- Job: upper shell of a toy quadcopter's nose, middle and two front arms. 100,000 a year.
- Datum: craft's middle on the floor; z up, nose toward -y; mm.
- Frame: meets it at z = 20. Clear holes of 1.6, reached from below, at (±19.5, -19.5) and (±28.5, -28.5), under recesses 3.1 wide and 0.5 deep. Screw tips (1.4 thread) end at z = 22.4.
- Front rotors at (±40, -40), motors 5.4 nearer the middle, tops at z = 23.1. The shell must lift off over gears 8.25 and 3.75 across. Blades start at z = 30.5.
- Nose bezel: 16.8 wide, top at z = 23.3.
- Scoop visor, glued in from below: 1.1 thick, top at z = 35.8, holes of 1.62 at (0, 0.6) and (0, 3.6) for the canopy's pegs.
- Rear arm covers: edge through (y, z) = (1, 23.5), (7, 26.8), (16, 28).
- Tail cover, fitted last: joint at y = 28.5 on the seam, leaning 16° forward.
- Lamp necks, 5.2 round with 4.6 flats, on the seam 5.2 to 7.2 beyond each rotor.
- Height limit: z = 45. Survives 1 m falls.

The shell has to close over running gears, survive falls and still come off for repair. I mould it in ABS, which is tough and takes a glossy colour, with 0.95 mm walls to save weight.

Body and both front arms are one piece, so no joint crosses the arm roots, which are rounded at 2.5 mm. Over each motor a deck lies 0.6 mm clear of the can. Its openings clear both gears by 0.45 mm all round, so the canopy lifts straight off once its four screws, the tail cover and the front propellers, whose blades lie over it, have been removed.

Four bosses, 3 mm across, stand 0.5 mm into the frame's recesses and keep the halves from sliding. Their pilot holes run up to the outer wall, so the surface doesn't sink there.

At the rear a tongue 6 mm wide reaches about 2 mm past the joint. The tail cover holds it down, which saves a screw. The hump on top, with its scoop, is styling.

The model, in build123d:

```python
"""Canopy."""

import math
from bisect import bisect
from functools import cache
from itertools import accumulate
from build123d import *

ROTOR_XY = 40  # rotor axes from the middle, each way
SEAM = 20  # where frame and covers meet
WALL = 0.95
RIB = 1.1
DRAFT = 1.5
GAP = 0.1  # between covers
CORNERS = {"rear left": 45, "rear right": 135, "front right": 225, "front left": 315}  # the way each arm points
NOSE_Y, TAIL_Y = -36.3, 37.5
TAIL_JOINT, TAIL_LEAN = 28.5, 16  # where the tail cover meets canopy and arm covers
HOOD = [(-38, 8.2, 3, 2.6, 5.5, 0), (-35, 10.2, 5.7, 2.6, 6.2, 0), (-31, 12.1, 8.2, 2.4, 7.2, 0.5), (-25, 13.9, 10.4, 2.4, 8.6, 1.1), (-15, 15.2, 12.3, 2.4, 9.8, 1.8),
        (-5, 15.8, 13.4, 2.4, 10, 1.7), (7, 15.5, 12.8, 2.4, 9.6, 0.8), (18, 14.4, 11, 2.7, 8.5, 0.2), (27, 13, 9.5, 3, 8, 0), (31, 12.3, 8.9, 3, 8, 0)]
FLUTE_W = 2
BELLY = [(10.2, 3.8), (10.9, 4), (11.4, 4.3), (11.4, 4.4), (11.4, 4.4), (11.4, 4.4), (11.4, 4.4), (11.4, 4.4), (10.4, 4), (9.4, 3.6)]  # depth below the seam and fullness at the same rows
HUMP_BASE, SCOOP_Y, SCOOP_LEAN = 26, -6.6, 8
HUMP = [(-9, 9.6, 11.7, 2.3), (-3, 10.2, 12, 2.3), (4, 10.2, 11.5, 2.2), (12, 9.5, 9, 2.1), (19, 8.2, 5.8, 2.1), (25, 6, 2.6, 2.1)]
ARM = [(9, -2, 28, 8, 7.5), (12, -1, 27, 7.2, 6.4), (14, 1, 25.6, 6.5, 5.3), (16, 5, 24.8, 5.7, 4.3), (19, 11.8, 25.7, 5.1, 3.5), (24, 17.9, 30.2, 4.7, 3.1), (31, 25.1, 36.9, 4.5, 3), (38.5, 32.7, 44.3, 4.5, 3)]
ARM_FULL = (2.6, 3)
HUMP_BLEND, SCOOP_LIP, ROOT_BLEND, POD_BLEND = 5, 0.4, 2.5, 1.8  # hump into hood, the scoop's lip, arms into body, arms into pods
COVER_EDGE = [(-2.6, SEAM - 1), (1, 23.5), (7, 26.8), (16, 28), (TAIL_JOINT + 2, 27.2)]  # y, z: where the canopy lies on the rear arm covers
BLISTER, BLISTER_R = (10.2, -22.4, 26.5), 1.9  # the pair of studs on the bonnet
TONGUE_W, TONGUE_Y, TONGUE_TOP = 6, (24.4, 28.2), 28.2  # the canopy's, under the tail cover
BEZEL = (8.4, (3.3, 2.4), (9.6, 4))  # half width; height and fullness above and below the seam
VISOR = [(-5.7, 31), (-4.2, 34.1), (-0.8, 35.8), (5.4, 35.8)]  # y, z of its upper face
VISOR_T, VISOR_PEGS, VISOR_PEG_D = 1.1, (0.6, 3.6), 1.5
POD_SEAM = (SEAM, -1.9, 9.1, 7.3)
POD_RIM = (26.8, -1.8, 8.2, 6.7)
POD_FLOOR = (14, -2.4, 8.4, 6.3)
LEDGE_Z = 7.1
DECK_PLAY = 0.45  # round the gears, so that the cover lifts off over them
MOTOR_L = 16
MOTOR_Z = LEDGE_Z + MOTOR_L
DECK = MOTOR_Z + 0.6  # underside of the cup's floor, clear of a can of 16.5
MODULE = 0.3
PINION_TEETH = 10
WHEEL_TEETH = 26
SHIFT = 0.25
MOTOR_X = -MODULE * (PINION_TEETH + WHEEL_TEETH) / 2
PINION_R, WHEEL_R = MODULE * (PINION_TEETH / 2 + 1 + SHIFT), MODULE * (WHEEL_TEETH / 2 + 1 - SHIFT)  # over the tips
CAP_D, CAP_FROM, CAP_TO = 6.8, 7.2, 11.7
NECK_D = 5.2
NECK_FLATS = 4.6
NECK_FROM = 5.2
PILOT_D = 1.1
BOSS_D = 3
SPIGOT = 0.5
ARM_SCREWS = (19.5, 28.5)  # x and y on each arm


def pod_place(corner, z=0):
    """From a pod's own frame to the product's."""
    return Rot(0, 0, CORNERS[corner]) * Pos(ROTOR_XY * math.sqrt(2), 0, z)


POD = pod_place("rear left")


def four(limb):
    """The rear left limb at all four corners, in the order of CORNERS."""
    other = limb.mirror(Plane.YZ)
    return [limb, other, other.mirror(Plane.XZ), limb.mirror(Plane.XZ)]


def even(rows, count):
    """Rows at even steps, on curves that pass through the given ones and never overshoot them."""
    steps = [math.hypot(b[0] - a[0], max(abs(v - u) for u, v in zip(a[1:4], b[1:4]))) for a, b in zip(rows, rows[1:])]
    rates = [[(v - u) / h for u, v in zip(a, b)] for a, b, h in zip(rows, rows[1:], steps)]
    slopes = [rates[0], *([2 * p * q / (p + q) if p * q > 0 else 0 for p, q in zip(a, b)] for a, b in zip(rates, rates[1:])), rates[-1]]
    out = []
    for i in range(count):
        s, k = i * sum(steps) / (count - 1), 0
        while k < len(steps) - 1 and s > steps[k]:
            s, k = s - steps[k], k + 1
        t, h = s / steps[k], steps[k]
        out.append([(1 + 2 * t) * (1 - t) ** 2 * a + t * (1 - t) ** 2 * h * p + t * t * (3 - 2 * t) * b + t * t * (t - 1) * h * q for a, b, p, q in zip(rows[k], rows[k + 1], slopes[k], slopes[k + 1])])
    return out


def arch(x, y0, y1, high, full, flute_y=0, flute=0, *, base, side, draft, spans=12):
    """A curve across X, from y1 to y0, that rises (side 1) or hangs (side -1) from base. full: 2 an ellipse, 4 nearly square."""
    middle, half = (y0 + y1) / 2, (y1 - y0) / 2
    lean, fine = min(draft * high, 0.6 * half), []
    for k in range(401):
        turn = k * math.pi / 400
        rise = math.sin(turn) ** (2 / full) if 0 < k < 400 else 0
        y = (half - lean * rise) * math.copysign(abs(math.cos(turn)) ** (2 / full), math.cos(turn))
        fine.append(Vector(x, middle + y, base + side * rise * (high - flute * math.exp(-((abs(y) - flute_y) / FLUTE_W) ** 2))))
    run = [0, *accumulate((b - a).length for a, b in zip(fine, fine[1:]))]
    spots = [(bisect(run, s := run[-1] * k / spans) - 1, s) for k in range(1, spans)]
    points = [fine[0], *(fine[i] + (fine[i + 1] - fine[i]) * ((s - run[i]) / (run[i + 1] - run[i])) for i, s in spots), fine[-1]]
    ways = [Vector(0, -lean, way * side * high).normalized() * (run[-1] / spans) for way in (1, -1)]
    return Edge.make_spline(points, ways, parameters=list(range(spans + 1)), scale=False)


def flowing(rows, side, wall, count, base=SEAM, past=0.2, dome=None, spans=12):
    """A smooth half body along X through rows (x, y0, y1, height, fullness), which reaches a little past its base.
    dome: the x at which it closes. With a wall, it is the room inside."""
    def inside(x, column, sign):
        return sign * min(sign * row[column] - math.sqrt(wall ** 2 - (row[0] - x) ** 2) for row in fine if abs(row[0] - x) <= wall)
    past += wall / 5
    if dome:
        x, y0, y1, high, *rest = rows[-1]
        rows = rows + [(x + (dome - x) * (1 - f ** 3) ** 0.45, y0 * f, y1 * f, high * f, *rest) for f in (0.93, 0.8, 0.6, 0.4, 0.25)]
    if wall:
        fine = even(rows, 600)
        end = fine[-1][0] - wall * bool(dome)
        rows = [(x, inside(x, 1, -1), inside(x, 2, 1), inside(x, 3, 1), full, *(flute and (flute[0] - 0.4 * wall, flute[1]))) for x, y0, y1, high, full, *flute in fine[::-6][::-1] if x <= end]
    rows = [(x, y0, y1, high + past, *rest) for x, y0, y1, high, *rest in even(rows, count)]
    near = [(rows[max(k - 1, 0)], rows[min(k + 1, count - 1)]) for k in range(count)]
    steep = [min(math.hypot(1, max(abs(b[1] - a[1]), abs(b[2] - a[2])) / (b[0] - a[0])), 4) for a, b in near]
    curves = [arch(*row, base=base - side * past, side=side, draft=math.tan(math.radians(DRAFT)) * s, spans=spans) for row, s in zip(rows, steep)]
    return Solid.make_loft([Wire([curve, Edge.make_line(curve @ 1, curve @ 0)]) for curve in curves])


def half(solid, side):
    """What lies above (side 1) or below (side -1) the seam."""
    return solid.split(Plane.XY.offset(SEAM), Keep.TOP if side > 0 else Keep.BOTTOM)


@cache
def body_skin(side, wall=0):
    """The body above or below the seam, or the room inside it."""
    rows = [(y, -wide, wide, *(upper if side > 0 else lower)) for (y, wide, *upper), lower in zip(HOOD, BELLY)]
    body = flowing(rows, side, wall, 34, dome=TAIL_Y, spans=26 if side > 0 else 14).rotate(Axis.Z, 90)
    body = body.split(Plane((0, NOSE_Y + wall, SEAM), z_dir=Vector(0, 1, 0).rotate(Axis.X, -side * 0.7)), Keep.TOP)
    return body if wall else half(body, side)


@cache
def hump_skin(wall=0):
    hump = flowing([(y, -wide, wide, high, full) for y, wide, high, full in HUMP], 1, wall, 10, HUMP_BASE).rotate(Axis.Z, 90)
    return hump.split(Plane((0, SCOOP_Y, SEAM + HOOD[5][2]), z_dir=Vector(0, 1, 0).rotate(Axis.X, -SCOOP_LEAN)), Keep.TOP)


@cache
def arm_skin(side, wall=0):
    """The rear left arm above or below the seam, or the room inside it."""
    arm = flowing([(x + wall / 3 * (x == ARM[0][0]), y0, y1, up if side > 0 else down, ARM_FULL[side < 0]) for x, y0, y1, up, down in ARM], side, wall, 20, past=0.1)
    return arm if wall else half(arm, side)


def creases(builder, count=1):
    """The longest lines, off the seam's face, along which the last feature runs into what was there."""
    return builder.edges(Select.NEW).filter_by(lambda edge: abs(edge.center().Z - SEAM) > 0.1).sort_by(SortBy.LENGTH)[-count:]


def oval_cone(a, b, inset=0, z=None):
    """A straight taper between two ovals, or that part of it which lies between the heights z."""
    ovals = [[p + (q - p) * (level - a[0]) / (b[0] - a[0]) for p, q in zip(a, b)] for level in z or (a[0], b[0])]
    return Solid.make_loft([Wire([Edge.make_ellipse(long - inset, wide - inset, Plane((x, 0, level)))]) for level, x, long, wide in ovals], ruled=True)


def block(x, y, z):
    """A box between the given limits."""
    return Solid.make_box(x[1] - x[0], y[1] - y[0], z[1] - z[0], Plane((x[0], y[0], z[0])))


def post(at, d, z0, z1, draft=1):
    """A boss or core pin, d across at z0, that narrows toward z1."""
    high = abs(z1 - z0)
    plane = Plane((*at, z0), x_dir=(0.6, 0.8, 0), z_dir=(0, 0, z1 - z0))
    return Solid.make_cone(d / 2, d / 2 - high * math.tan(math.radians(draft)), high, plane) if draft else Solid.make_cylinder(d / 2, high, plane)


def along_arm(d, x0, x1, side=1):
    """A cylinder on the light cap's axis."""
    return Solid.make_cylinder(d / 2, x1 - x0, Plane((x0, 0, SEAM), x_dir=(0, 0, -side), z_dir=(1, 0, 0)))


def cup():
    """The open cup on top of a pod, in which the gears run."""
    z, x, long, wide = POD_RIM
    return oval_cone((DECK + WALL, x, long - WALL - 0.2, wide - WALL - 0.2), (z + 0.2, x, long - WALL, wide - WALL))


@cache
def limb_room(side, wall=WALL):
    """The room in the rear left arm and its pod."""
    z, x, long, wide = POD_RIM
    with BuildPart() as room:
        add(arm_skin(side, wall))
        if side > 0:
            add(POD * oval_cone((DECK + WALL - wall, x, long + 0.1, wide + 0.1), (z + 3, x, long + 0.2, wide + 0.2)), mode=Mode.SUBTRACT)
        pod = oval_cone(POD_SEAM, POD_RIM if side > 0 else POD_FLOOR, wall, (SEAM - side * 0.5, DECK + WALL - wall if side > 0 else POD_FLOOR[0] + wall))
        add(POD * pod.split(Plane((NECK_FROM + WALL - wall, 0, SEAM), z_dir=(1, 0, side * 0.01)), Keep.BOTTOM))
    return room.part


def cap_seat(side):
    """Half of the round pad that the light cap bears on."""
    return half(along_arm(CAP_D, NECK_FROM - 1, CAP_TO, side), side).split(Plane((CAP_FROM + 0.07, 0, SEAM), z_dir=(1, 0, side * 0.012)), Keep.BOTTOM)


def neck_hole(side, grow=0):
    """Frame and cover hold the cap's neck between them, keyed by its two flats."""
    flat = NECK_FLATS / 2 + 0.06 + grow
    return along_arm(NECK_D + 0.12 + 2 * grow, NECK_FROM - 0.5, CAP_FROM + 1, side) & block((0, CAP_TO), (-flat, flat), (SEAM - NECK_D, SEAM + NECK_D))


def cover_bosses(places, top):
    """Screw bosses under a cover; their ends stand in the frame's recesses."""
    return [post(at, BOSS_D, SEAM - SPIGOT, top, -0.7) for at in places]


def pilots(places, top):
    """Cored up to the wall, so that the outside doesn't sink."""
    return [post(at, PILOT_D + GAP / 2, SEAM - 1, top, 0.6) for at in places]


@cache
def upper_limb():
    """The cover of the rear left arm and pod, hollow, with its bosses."""
    places = [(d, d) for d in ARM_SCREWS]
    with BuildPart() as pod:
        add(oval_cone(POD_SEAM, POD_RIM))
        fillet(pod.edges().sort_by(Axis.Z)[-1], 0.5)
        add(cap_seat(1))
    with BuildPart() as limb:
        add(arm_skin(1))
        add(POD * pod.part)
        fillet(creases(limb), POD_BLEND)
        add(limb_room(1), mode=Mode.SUBTRACT)
        add([POD * cup(), POD * neck_hole(1)], mode=Mode.SUBTRACT)
        add([POD * post((x, 0), 2 * (r + DECK_PLAY), DECK - 0.01, DECK + 2, 0) for x, r in ((MOTOR_X, PINION_R), (0, WHEEL_R))], mode=Mode.SUBTRACT)
        for at, row in zip(places, (ARM[4], ARM[6])):
            add(cover_bosses([at], SEAM + row[3] - 0.5))
            add(pilots([at], SEAM + row[3] - WALL), mode=Mode.SUBTRACT)
    return limb.part


def bezel_plate(y0, y1, grow=0):
    """The bezel's outline, drawn out along y."""
    wide, (up, up_full), (down, down_full) = BEZEL
    curves = [arch(y0, -wide - grow, wide + grow, high + grow, full, base=SEAM, side=side, draft=0.05) for side, high, full in ((1, up, up_full), (-1, down, down_full))]
    return Solid.extrude(Face(Wire(curves)), (y1 - y0, 0, 0)).rotate(Axis.Z, 90)


def nose_opening(grow=0):
    return bezel_plate(NOSE_Y - 2, NOSE_Y + WALL + 0.3, GAP + grow)


def cover_side(grow=0, to=TAIL_JOINT + 2):
    """All that lies under the canopy's lower edge, behind the waist."""
    with BuildPart() as region:
        with BuildSketch(Plane.YZ):
            with BuildLine():
                edge = FilletPolyline(*[(y - grow, z + grow) for y, z in COVER_EDGE], radius=12)
                Polyline(edge @ 1, (to + 1, (edge @ 1).Y), (to + 1, SEAM - 1), edge @ 0)
            make_face()
        extrude(amount=70, both=True)
    return region.part


def tail_plane(shift=0):
    return Plane((0, TAIL_JOINT + shift, SEAM), z_dir=Vector(0, 1, 0).rotate(Axis.X, TAIL_LEAN))


@cache
def make_canopy():
    x, y, z = BLISTER
    shelf, tongue = VISOR[-1][1], (-TONGUE_W / 2, TONGUE_W / 2)
    with BuildPart() as canopy:
        add(body_skin(1))
        add(hump_skin())
        fillet(creases(canopy), HUMP_BLEND)
        chamfer(canopy.edges().filter_by(lambda edge: edge.bounding_box().max.Y < SCOOP_Y / 2).sort_by(lambda edge: edge.bounding_box().max.Z)[-1], SCOOP_LIP)
        with Locations((x, y, z), (-x, y, z)):
            Sphere(BLISTER_R, rotation=(0, 90, 90))
        add(four(arm_skin(1, WALL / 2))[2:], mode=Mode.SUBTRACT)
        add(four(upper_limb())[2:])
        fillet(creases(canopy, 2), ROOT_BLEND)
        add(body_skin(1, WALL), mode=Mode.SUBTRACT)
        add(hump_skin(WALL), mode=Mode.SUBTRACT)
        add(block(tongue, TONGUE_Y, (TONGUE_TOP, TONGUE_TOP + 1.1)))
        split(bisect_by=tail_plane(), keep=Keep.BOTTOM)
        add([cover_side(GAP), nose_opening()], mode=Mode.SUBTRACT)
        add(block(tongue, TONGUE_Y, (TONGUE_TOP - RIB, TONGUE_TOP)))
        for y in VISOR_PEGS:
            add([post((0, y), VISOR_PEG_D + 0.8, shelf, shelf + 1.3, 0), post((0, y), VISOR_PEG_D, shelf, shelf - VISOR_T - 0.3, 0)])
    return canopy.part


result = make_canopy()
```
